The operator of a folding machine sets the fold angle on this fixed scale and reads the apron's angle from it. Both run from 0 to 135 degrees about the fold axis.
- Reading: an index outside the scale, on a ring of 158 mm inner diameter, points straight up at 0 and turns rearward.
- Setting: a pointer turns with the apron and is set while the apron is down. Its tip, at 50 mm radius, then stands 61 degrees below the rearward horizontal for 0 and rises from there.
- A disc 83 mm across turns in the middle. Its face and the index's are to be level with the scale.
- The only fixed support is the end of a 14 mm rod, tapped M5, 35 mm behind and 60.6 mm below the axis, 5 mm behind those faces.
- A plate turns 1 mm behind the rod's end, and the pointer's arm 2 mm in front of the faces.
- Readable in a dusty workshop.
- 150 a year.

Everything round this scale moves, so it is a flat ring that touches only the rod. It is laser cut from 5 mm S235, which brings its face level with index and disc. The outside is 156 mm, 1 mm from the index; the bore is 84 mm, 0.5 mm from the disc.

One countersunk M5 screw holds it, flush with the scale's face.

There are two rows of ticks, since index and pointer start at different places and turn in opposite senses along the scale. The outer row ends at 76 mm radius, next to the index. The inner one starts at 48 mm, under the pointer's tip. At most they reach to 63 and 59 mm, so they stay apart.

Ticks stand every 5 degrees, with longer ones every 15. They are engraved 1.5 mm wide and 0.5 mm deep, so they outlast wiping. Single degrees would lie 0.87 mm apart at the pointer, closer than one tick is wide. Yellow paint makes the ring stand out.

Each long tick has its angle engraved beside it. Without figures the operator would have to count up to nine long ticks from 0, in two rows that run opposite ways. The figures are 4 mm high, in strokes 0.6 mm wide, and centred on 65.5 mm radius for the outer row and 57.5 mm for the inner, which keeps them over 1 mm from the short ticks. They stand on the side of the lower angles, which the pointer's arm leaves bare while the fold is set. Those below the axis are turned round, so that none stands on its head.

Paint alone would leave the ticks as yellow as the face. So once the ring is painted, ticks and figures are filled in black and the face is wiped clean.

CAD program (FreeCAD, mm):

```python
"""Dial. The fold axis is x, pointing out of the scale's face; y runs to the rear and z up.
x = 0 is the front of the plate that turns behind the ring: the ring's back lies at 1, its face at 6."""

from math import cos, radians, sin

import FreeCAD as App
import Part
from FreeCAD import Vector


def sind(a):
    return sin(radians(a))


def cosd(a):
    return cos(radians(a))


FOLD_ANGLE = 135
DIAL_D = 156
DIAL_T = 6
DIAL_CENTRE_D = 84
SCALE_T = 5
STAY_R = 70
STAY_ANGLE = 150
STAY_AT = (STAY_R * sind(STAY_ANGLE), STAY_R * cosd(STAY_ANGLE))
ARM_ANGLE = 36
SET_ANGLE = 90
TICK_R, TICK_W, TICK_DEPTH = DIAL_D / 2 - 2, 1.5, 0.5
TICK_ANGLES = range(0, FOLD_ANGLE + 1, 5)
POINTER_R = 50
POINTER_ANGLE = 25
TICKS = [*[(90 - angle, TICK_R - (7 if angle % 15 else 13), TICK_R) for angle in TICK_ANGLES],
         *[(90 - ARM_ANGLE - POINTER_ANGLE - SET_ANGLE + angle, POINTER_R - 2, POINTER_R + (4 if angle % 15 else 9)) for angle in TICK_ANGLES]]
FIGURE_W, FIGURE_H, FIGURE_PITCH = 2.2, 4, 3
# The angle at each long tick: text, the tick's angle, the sense in which the lower angles lie, radius of the figures' middle.
FIGURES = [*[(str(angle), 90 - angle, 1, 65.5) for angle in TICK_ANGLES[::3]],
           *[(str(angle), 90 - ARM_ANGLE - POINTER_ANGLE - SET_ANGLE + angle, -1, 57.5) for angle in TICK_ANGLES[::3]]]
# What stays uncut of each figure's block, so that strokes 0.6 wide are left: from left, to right, from foot, to top.
LANDS = {
    "0": [(0.6, 1.6, 0.6, 3.4)],
    "1": [(-1, 0.8, -1, 5), (1.4, 3, -1, 5)],
    "2": [(-1, 1.6, 2.3, 3.4), (0.6, 3, 0.6, 1.7)],
    "3": [(-1, 1.6, 2.3, 3.4), (-1, 1.6, 0.6, 1.7)],
    "4": [(0.6, 1.6, 2.3, 5), (-1, 1.6, -1, 1.7)],
    "5": [(0.6, 3, 2.3, 3.4), (-1, 1.6, 0.6, 1.7)],
    "6": [(0.6, 3, 2.3, 3.4), (0.6, 1.6, 0.6, 1.7)],
    "7": [(-1, 1.6, -1, 3.4)],
    "9": [(0.6, 1.6, 2.3, 3.4), (-1, 1.6, 0.6, 1.7)],
}
X = Vector(1, 0, 0)
O = Vector(0, 0, 0)
CLEAR = {4: 4.5, 5: 5.5, 6: 6.6, 8: 9, 10: 11, 12: 13.5, 16: 18}


def tick(angle, inner, outer):
    """A round-ended groove from radius inner to outer, turned about X."""
    r = TICK_W / 2
    x = DIAL_T - TICK_DEPTH
    a = Vector(x, inner + r, -r)
    b = Vector(x, outer - r, -r)
    c = Vector(x, outer - r, r)
    d = Vector(x, inner + r, r)
    outline = Part.Wire([
        Part.LineSegment(a, b).toShape(),
        Part.Arc(b, Vector(x, outer, 0), c).toShape(),
        Part.LineSegment(c, d).toShape(),
        Part.Arc(d, Vector(x, inner, 0), a).toShape(),
    ])
    return Part.Face(outline).extrude(X * TICK_DEPTH).rotated(O, X, angle)


def figures(text, angle, lower, radius):
    """The figures beside a long tick, drawn upright above the axis and turned about X to their place."""
    angle += lower * (TICK_W + len(text) * FIGURE_PITCH / 2) / radians(radius)  # radians(radius) is the length of one degree there
    foot = radius - FIGURE_H / 2
    cuts = []
    for k, digit in enumerate(text):
        left = (k - (len(text) - 1) / 2) * FIGURE_PITCH - FIGURE_W / 2
        block = Part.makeBox(TICK_DEPTH, FIGURE_W, FIGURE_H, Vector(DIAL_T - TICK_DEPTH, left, foot))
        lands = [Part.makeBox(2, b - a, d - c, Vector(DIAL_T - 1, left + a, foot + c)) for a, b, c, d in LANDS[digit]]
        half_turn = 180 if angle < 0 else 0  # below the axis, so that none stands on its head
        cuts.append(block.cut(lands).rotated(Vector(0, 0, radius), X, half_turn).rotated(O, X, angle - 90))
    return cuts


piece = Part.makeCylinder(DIAL_D / 2, SCALE_T, X * DIAL_T, -X)
piece = piece.cut(Part.makeCylinder(DIAL_CENTRE_D / 2, DIAL_T, O, X))

stay = Vector(DIAL_T, *STAY_AT)
d, countersink = CLEAR[5], 11.2
piece = piece.cut(Part.makeCylinder(d / 2, DIAL_T, stay, -X))
piece = piece.cut(Part.makeCone(countersink / 2, d / 2, (countersink - d) / 2, stay, -X))

# Ticks and figures are filled in black once the ring is painted.
piece = piece.cut([tick(angle, inner, outer) for angle, inner, outer in TICKS])
piece = piece.cut([cut for place in FIGURES for cut in figures(*place)])

result = piece
Part.show(result)
```
